This part closes a rail-mounted terminal base from below and carries its latch. Datum: rail centre and face, z up, mm.
- Housing: cavity 87.8 x 15.7 at z 0; windows 2.5 square, centred at z 4.6, x ±26.8 and ±38.4, in both side walls. Below z 0 each of these walls has a fixed rail hook, x -23 to -16.2 and down to z -5.5, which this part continues between them, and a lug, x 17.7 to 23.7 and down to z -2.
- Rail TH 35-7.5: 35 across its lips, which are 1 thick; trough 27 wide outside, 25 inside.
- Circuit board 87 x 15.2, underside at z 6, rests on this part.
- Earth clip, 0.8 sheet at y -2.4: ears stand at z 2, x -22.5 to -20.1 and 22.7 to 25.1. Between them it passes down to the rail.
- Latch, 9 wide at y 3.2, slides 2 along x. It hangs by two toes 6 wide running at z 2; their stems are at x 23.3 to 26.7, which must stop here at rest, and from x 40.
- Latch spring, 3.4 across, axis z -3.4, pushes on this part at x 37 with 8 N. It is fitted while held short by a thin blade.
- The latch pulls down with up to 46 N.
- Cabinet plate at z -7.5. 100,000 a year, no glue.

It's a tray with a 2 mm floor and 1.3 mm side walls that rise to z 6 and carry the board. I mould it in PA6 V0, with two side slides for the barbs and the hollows below.

Eight barbs stand 0.7 mm proud. Each has a ramp on top, so the foot snaps in with an upward push, and a flat underside that holds it there.

A floor slot starts at x 23.3, where it stops the latch's stem. It is 7 mm long, longer than the travel needs, so that the hooked toe can be passed through it first. The earth clip gets its own narrow slot and two pockets for its ears.

The spring bears on a seat hanging from the floor at x 37. The seat is forked by a 1.1 mm gap, so it drops astride the blade that holds the spring short. A wedge under the far end is cored from the sides and from above to avoid thick plastic.

The part in CadQuery (millimetres):

```python
"""Foot."""

import cadquery as cq

DRAFT = 0.5
WALL = 1.0
FLOOR = 2
PLAY = 0.1
RAIL_H = 7.5
RAIL_TROUGH = 27
RECESS_X, CATCH_X, LIP_SLOT, LIP_MOUTH = 17.7, 16.2, 1.6, 1.8
LENGTH = 90
WIDTH = 17.7
SNAP_X, WINDOW, WINDOW_Z = (-38.4, -26.8, 26.8, 38.4), 2.5, 4.6
CORE_HOLE_D = 2
CORE_DEEP = 5
ROOM_X = LENGTH / 2 - 1.1
ROOM_Y = WIDTH / 2 - WALL
BOARD_Z = 6
EARTH_T, EARTH_Y, EARTH_ENDS = 0.8, -2.4, (-20.1, 22.7)
EAR_L = 2.4
FOOT_X, FOOT_Y, FOOT_WALL = ROOM_X - 0.6, ROOM_Y - PLAY, 1.3
BARB, BARB_W, BARB_Z = [(-0.2, 0), (0.7, 0), (0.7, 0.5), (-0.2, 2.3)], 2.1, WINDOW_Z - WINDOW / 2 + 0.15
WEDGE = [(-42.8, 0.2), (-42.7, -1.4, 0.8), (-23.2, -4.9, 0.2), (-23.2, 0.2, 1.8)]
WEDGE_POCKET, WEDGE_HOLE_AT = [(-38.5, -1.1, 0.3), (-26.8, -3.4, 0.3), (-26.8, -1.1, 0.3)], (-25, -2.6)
WEDGE_CORES = [(-40, -0.7), (-32, -2.2)]
PAD_X, PAD_H, WEB_AT, WEB_R = 24.1, 2.2, (35.6, 1.1), 5.6
RIB_X, RIB, RIB_H = 7.1, (1.1, 9), 2.1
HOOK_ROOT = [(-26, 1), (-22, -3), (-RECESS_X, -3), (-RECESS_X, 1)]
FOOT_HOOK = [(-RECESS_X - 4.5, -LIP_SLOT + 0.6), (-23.5, -1.5), (-23.5, -4.8), (-18.8, -5.7, 2),
             (-CATCH_X, -2.4, 0.5), (-CATCH_X, -LIP_MOUTH, 0.2)]
HOOK_CORE_X, HOOK_CORE_Z, HOOK_CORES = (-22.3, -19.3), -3.8, [(-5.3, 2), (3, 6.4)]  # y, width
EARTH_SLOT, CHEEK_Z = EARTH_T + 0.3, 5.4
LATCH_Y = 3.2
LATCH_W = 9
LATCH_Z = -6.8
TROUGH_W = 3.8
TROUGH_Z = -5.2
TOE_X = 23.3
TOE_L = 3.2
TOE_W = 6
STEM_T = 3.4
PEG_X = 37
HEEL_X = 40
SPRING_D = 3.4
SPRING_Z = TROUGH_Z + PLAY + SPRING_D / 2


def outline(points):
    """A polygon; a third number rounds that corner."""
    corners = [p[:2] for p in points]
    shape = cq.Sketch().polygon([*corners, corners[0]])
    for x, y, radius in (p for p in points if len(p) == 3):
        shape = shape.vertices(cq.selectors.NearestToPointSelector((x, y, 0))).fillet(radius).reset()
    return shape


def prism(sketch, y0, y1):
    """A drafted prism across the foot that narrows from y0 toward y1."""
    return cq.Workplane("XZ", origin=(0, y0, 0)).placeSketch(sketch).extrude(y0 - y1, taper=DRAFT)


def across(sketch):
    """A prism over the foot's whole width, drafted both ways from the middle."""
    return prism(sketch, 0, -WIDTH / 2).union(prism(sketch, 0, WIDTH / 2))


def block(x0, x1, width, z0, z1, y=0):
    """A drafted block or pocket that narrows from z0 toward z1."""
    return (
        cq.Workplane("XY", origin=((x0 + x1) / 2, y, z0))
        .rect(x1 - x0, width)
        .extrude(z1 - z0, taper=DRAFT)
    )


def hook_gap():
    """Parts the foot's hook where the earth clip's hook swings"""
    return block(EARTH_ENDS[0] - 1.8, -RAIL_TROUGH / 2, EARTH_SLOT + 0.3, -RAIL_H, 0, EARTH_Y)


# wedge at the -x end, pad and curved web at the latch's end
web = cq.Sketch().push([WEB_AT]).circle(WEB_R).reset()
pad = outline([(PAD_X, 1), (PAD_X, -PAD_H, 0.8), (WEB_AT[0], -PAD_H), WEB_AT])
foot = across(outline(WEDGE)).union(across(web)).union(across(pad))
for y in (-FOOT_Y, FOOT_Y):  # the fixed rail hook runs on between the housing's walls
    for points in (HOOK_ROOT, FOOT_HOOK):
        foot = foot.union(prism(outline(points), EARTH_Y, y))
foot = foot.cut(cq.Workplane("XY").box(2 * LENGTH, 2 * WIDTH, 20, centered=(True, True, False)))
foot = foot.cut(hook_gap())

wedge_hole = cq.Sketch().push([WEDGE_HOLE_AT]).circle(CORE_HOLE_D / 2).reset()
for core in (outline(WEDGE_POCKET), wedge_hole):
    foot = foot.cut(prism(core, -WIDTH / 2, -WIDTH / 2 + CORE_DEEP))
    foot = foot.cut(prism(core, WIDTH / 2, WIDTH / 2 - CORE_DEEP))
hollow = (
    cq.Sketch()
    .push([WEB_AT])
    .circle(WEB_R - 0.9)
    .reset()
    .push([(WEB_AT[0], 5 - WALL)])
    .rect(12, 10, mode="s")
    .reset()
    .vertices()
    .fillet(0.3)
    .reset()
)
foot = foot.cut(prism(hollow, -WIDTH / 2, -WIDTH / 2 + CORE_DEEP + 1))
foot = foot.cut(block(RECESS_X, LENGTH / 2, 2 * LATCH_W + 0.5, LATCH_Z, 0, LATCH_Y + LATCH_W / 2))  # the latch's track

foot = foot.union(block(-FOOT_X, FOOT_X, 2 * FOOT_Y, 0, BOARD_Z))  # tray that carries the board
foot = foot.cut(block(WALL - FOOT_X, FOOT_X - WALL, 2 * (FOOT_Y - FOOT_WALL), BOARD_Z, FLOOR))
for x, z in WEDGE_CORES:
    foot = foot.cut(block(x, WEDGE_HOLE_AT[0], CORE_DEEP, FLOOR, z))
for y, width in HOOK_CORES:
    foot = foot.cut(block(*HOOK_CORE_X, width, FLOOR, HOOK_CORE_Z, y))
for x in (-RIB_X, RIB_X):  # ribs in the rail's trough
    foot = foot.union(block(x - RIB[0] / 2, x + RIB[0] / 2, RIB[1], 0, -RIB_H))
for x in SNAP_X:
    barb = (
        cq.Workplane("YZ", origin=(x - BARB_W / 2, 0, 0))
        .polyline([(FOOT_Y + y, BARB_Z + z) for y, z in BARB])
        .close()
        .extrude(BARB_W)
    )
    foot = foot.union(barb).union(barb.mirror("XZ"))
left, right = EARTH_ENDS[0] - EAR_L - PLAY, EARTH_ENDS[1] + EAR_L + PLAY
for x in (left + 1.2, right - 1.2):  # pockets for the earth clip's ears, and the slot for its jaws
    foot = foot.union(block(x - 2.4, x + 2.4, EARTH_SLOT + 1.7, FLOOR, CHEEK_Z, EARTH_Y))
foot = foot.cut(block(left, right, EARTH_SLOT + PLAY, CHEEK_Z, FLOOR, EARTH_Y))
foot = foot.cut(block(EARTH_ENDS[0] - 0.8, EARTH_ENDS[1] + 0.8, EARTH_SLOT + PLAY, CHEEK_Z, 0, EARTH_Y))
foot = foot.cut(block(TOE_X, TOE_X + TOE_L + STEM_T + 0.4, TOE_W + 0.3, FLOOR, 0, LATCH_Y))
foot = foot.cut(block(HEEL_X - 0.3, LENGTH / 2, LATCH_W + 0.5, BOARD_Z, 0, LATCH_Y))
# the spring's seat, forked for the fitting blade
foot = foot.union(block(PEG_X, PEG_X + 1.8, TROUGH_W - 0.4, 0, TROUGH_Z + 0.3, LATCH_Y))
foot = foot.cut(block(PEG_X - 1, PEG_X + 3, WALL + PLAY, TROUGH_Z, SPRING_Z + SPRING_D / 2, LATCH_Y))
# keeps the spring down
foot = foot.union(block(PEG_X - 6.5, PEG_X + 1, WALL, 0, SPRING_Z + SPRING_D / 2 + 0.2, LATCH_Y))

result = foot
```
